Inside the left side wall of a tall instrument cabinet, an upright member has to carry the edge of a thin backing sheet and a measuring rule in front of it. The operator faces the backing.

The datum is the corner where the backing's rear face meets the wall's inner face, at the wall's foot. M3 screws come through the backing from the front, 18 mm from the wall, at heights of 30, 133, 415, 697, 979 and 1261 mm. Nobody can reach behind to hold a nut.

The wall is 1 mm steel and 1275 mm high over its foot and top flanges, which are 1 mm thick with an inside radius of 1 mm. Shelves begin 17 mm behind the datum. Other screw heads behind the backing start 28 mm from the wall.

The load is small: 6 N from half the backing and 3 N from the rule. The room has up to 85% humidity. One per cabinet, 200 a year.

With only 9 N to carry, the rail's task is to give a long, straight seat and six captive threads. An angle of 1 mm DC01 does it with a single bend. It is laser cut, folded, spot welded to the steel wall and powder coated with it.

The leg behind the backing is 26 mm wide. The screws at 18 mm then have 8 mm of metal beyond their axes, and the leg stays 2 mm short of the neighbouring screw heads. The leg on the wall is 15 mm wide for the spot welds and ends 2 mm before the shelves.

The rail is 1269 mm long and stops 3 mm short of each end of the wall. That clears the flange's 1 mm thickness and its 1 mm bend radius.

The six holes are 4.2 mm, for M3 nuts pressed in from behind. A thread cut in 1 mm sheet would have only two turns, and a loose nut could not be held.

The model, in build123d:

```python
"""Left rail."""

from build123d import *

SHEET = 1.0
BASE_H = 37
FOOT_H = 28
Z_DECK = FOOT_H + BASE_H
Z_SEAM = 1340
UPRIGHT_H = Z_SEAM - Z_DECK
HALF_W = 195
HALF_IN = HALF_W - SHEET
SPOT_FLANGE = 15
CLINCH = {3: (4.2, 6.3, 1.5), 4: (5.4, 7.9, 2), 5: (6.4, 8.7, 2), 6: (8.7, 11, 4)}  # hole, body, height
CLINCH_HOLE = {d: sizes[0] for d, sizes in CLINCH.items()}
RAIL_W, RAIL_GAP = 26, 3
RULE_Y = 176
RULE_Z = 762
RULE_SCREWS = [282 * k for k in range(-2, 3)]
BACKING_SCREW_Z = 95


def at_x(x):
    """Sketch plane with coordinates y, z; it faces +x."""
    return Plane.YZ.offset(x)


def at_z(z):
    """Sketch plane with coordinates x, y; it faces +z."""
    return Plane.XY.offset(z)


def folded(plane, points, t, least_radius=0.8):
    """Section of bent sheet. The points follow one face; the metal lies to their left."""
    path = [Vector(*p) for p in points]
    ways = [(b - a).normalized() for a, b in zip(path, path[1:])]
    lefts = [Vector(-w.Y, w.X) for w in ways]
    mitres = [lefts[0], *((a + b) / (1 + a.dot(b)) for a, b in zip(lefts, lefts[1:])), lefts[-1]]
    other = [p + m * t for p, m in zip(path, mitres)]
    radius = max(t, least_radius)
    with BuildSketch(plane) as sketch:
        Polygon(*[(p.X, p.Y) for p in path + other[::-1]], align=None)
        for k in range(1, len(path) - 1):
            outer, inner = (path[k], other[k]) if ways[k - 1].cross(ways[k]).Z > 0 else (other[k], path[k])
            for corner, r in ((inner, radius), (outer, radius + t)):
                fillet(sketch.vertices().sort_by_distance(corner)[0], r)
    return sketch.sketch


def circles(plane, centres, d):
    with BuildSketch(plane) as sketch:
        with Locations(*centres):
            Circle(d / 2)
    return sketch.sketch


CUT = Mode.SUBTRACT
RAIL_NUT_Z = [BACKING_SCREW_Z] + [RULE_Z + z for z in RULE_SCREWS]


def rail():
    """Angle that carries the backing; x = 0 is its front, y = 0 lies on the side panel"""
    with BuildPart() as angle:
        extrude(folded(at_z(RAIL_GAP), [(0, RAIL_W), (0, 0), (SPOT_FLANGE, 0)], SHEET), UPRIGHT_H - 2 * RAIL_GAP)
        extrude(circles(at_x(0), [(HALF_IN - RULE_Y, z - Z_DECK) for z in RAIL_NUT_Z], CLINCH_HOLE[3]), SHEET, mode=CUT)
    return angle.part


with BuildPart() as angle:
    mirror(rail(), Plane.XZ)

result = angle.part
```
